Two identical bars run across the top of a sweeper robot's rear, 554 mm between the side plates, and carry its rear cover and its handlebar. Measured from the middle of the bar's top face, the cover's M5 screws come down at 235 mm to each side, and a 100 mm wide steel plate under the handlebar lies across the middle. A person leaning on the handlebar puts 250 N on each bar. The rear one also braces the litter hopper, through two M6 screws that enter its rear face 150 mm to the right and 100 mm to the left, 12.5 mm below the top. Leads run beneath, so 30 mm of height is free. 300 are needed a year.

With 30 mm of height I take 25 x 3 square tube in S235. As a simple beam it sees 250 N x 554 mm / 4 = 35 N m, which on 1,590 mm³, with the tube's rounded corners, is 22 MPa. The size therefore follows from the fasteners more than from strength.

Nobody can hold a nut inside the closed tube, so every screw gets a rivet nut: two 7 mm holes in the top for M5 and two 9 mm holes in the rear face for M6. The longer nut reaches 11.5 mm in from the face, which leaves it clear of the far wall. The two pairs stand at different places along the bar, so they don't meet.

Both bars get all four holes, although only the rear one uses those for the hopper. That way they can't be swapped. They are sawn, drilled and welded in.

The part in build123d (millimetres):

```python
"""Deck bar. x: to the robot's left, y: rearward, z: up, from the middle of the tube; the top face, from which the brief measures, is at z = 12.5."""

import math
from build123d import *

Z = Vector(0, 0, 1)
CUT = Mode.SUBTRACT
NUT_HOLE = {4: 6, 5: 7, 6: 9}
FRAME_X = 280
STEM_AT = 286
DECK_SCREWS = [(x, y) for x in (-235, 235) for y in (STEM_AT - 80, STEM_AT + 80)]
BAR = (25, 3)
FRAME_T = 3
INSIDE_X = FRAME_X - FRAME_T
HOPPER_TABS = (-150, 100)


def side(x):
    """A sketch plane for (y, z), facing left."""
    return Plane.YZ.offset(x)


def front(y):
    """A sketch plane for (x, z), facing forward."""
    return Plane.XZ.offset(-y)


def level(z):
    return Plane.XY.offset(z)


def shifted(corners, inset, closed=True):
    """The corners moved to the left of their run by inset (or one for each side), with their radii changed to suit."""
    out, spots = [], [Vector(*c[:2]) for c in corners]
    for k, (c, p) in enumerate(zip(corners, spots)):
        a, b = (p - spots[k - 1]).normalized(), (spots[(k + 1) % len(spots)] - p).normalized()
        if not closed:
            a, b = (b if k == 0 else a), (a if k == len(spots) - 1 else b)
        before, after = (inset[k - 1], inset[k]) if isinstance(inset, list) else (inset, inset)
        q = p + ((b * before - a * after) / a.cross(b).Z if before != after else Z.cross(a + b) * (after / (1 + a.dot(b))))
        r = c[2] if len(c) > 2 else 0
        out.append((q.X, q.Y, r and max(r - math.copysign(1, a.cross(b).Z) * (before + after) / 2, 0.2)))
    return out


def run_of(corners, closed=True):
    """Lines and tangent arcs through the corners."""
    spots, ends, edges = [Vector(*c[:2]) for c in corners], [], []
    for k, (c, p) in enumerate(zip(corners, spots)):
        r = c[2] if len(c) > 2 and (closed or 0 < k < len(spots) - 1) else 0
        a, b = (spots[k - 1] - p).normalized(), (spots[(k + 1) % len(spots)] - p).normalized()
        half = math.radians(a.get_angle(b)) / 2
        ends.append((p + a * (r / math.tan(half)), p + (a + b).normalized() * (r / math.sin(half) - r), p + b * (r / math.tan(half))) if r else (p, None, p))
    for k, (start, middle, end) in enumerate(ends):
        if middle is not None:
            edges.append(Edge.make_three_point_arc(start, middle, end))
        following = ends[(k + 1) % len(ends)][0]
        if (closed or k < len(ends) - 1) and (following - end).length > 1e-6:
            edges.append(Edge.make_line(end, following))
    return Wire(edges)


def outline(corners, inset=0):
    """A face from its corners."""
    turn = sum(a[0] * b[1] - a[1] * b[0] for a, b in zip(corners, [*corners[1:], corners[0]]))
    return Face(run_of(shifted(corners if turn > 0 else corners[::-1], inset)))


def prism(face, plane, depth, mode=Mode.ADD):
    """Extrudes an outline from a plane."""
    extrude(plane * (outline(face) if isinstance(face, list) else face), amount=abs(depth), dir=plane.z_dir * math.copysign(1, depth), mode=mode)


def holes(plane, spots, d, depth):
    """A pattern of holes from a plane, along its normal or, with a negative depth, against it."""
    add([Solid.make_cylinder(d / 2, abs(depth), Plane(plane.from_local_coords((u, v, min(depth, 0))), z_dir=plane.z_dir)) for u, v in spots], mode=CUT)


def square_tube(size, plane, length):
    width, wall = size
    with BuildSketch() as s:
        RectangleRounded(width, width, wall + 1)
        RectangleRounded(width - 2 * wall, width - 2 * wall, 1, mode=CUT)
    prism(s.sketch.face(), plane, length)


def cross_tube(size, nuts=(), d=5):
    """A tube from side frame to side frame, with holes for rivet nuts in its top."""
    with BuildPart() as p:
        square_tube(size, side(-INSIDE_X), 2 * INSIDE_X)
        if nuts:
            holes(level(size[0] / 2), [(x, 0) for x in nuts], NUT_HOLE[d], -size[1] - 1)
    return p.part


with BuildPart() as p:
    add(cross_tube(BAR, sorted({x for x, _ in DECK_SCREWS})))
    holes(front(BAR[0] / 2), [(x, 0) for x in HOPPER_TABS], NUT_HOLE[6], BAR[1] + 1)

result = p.part
```
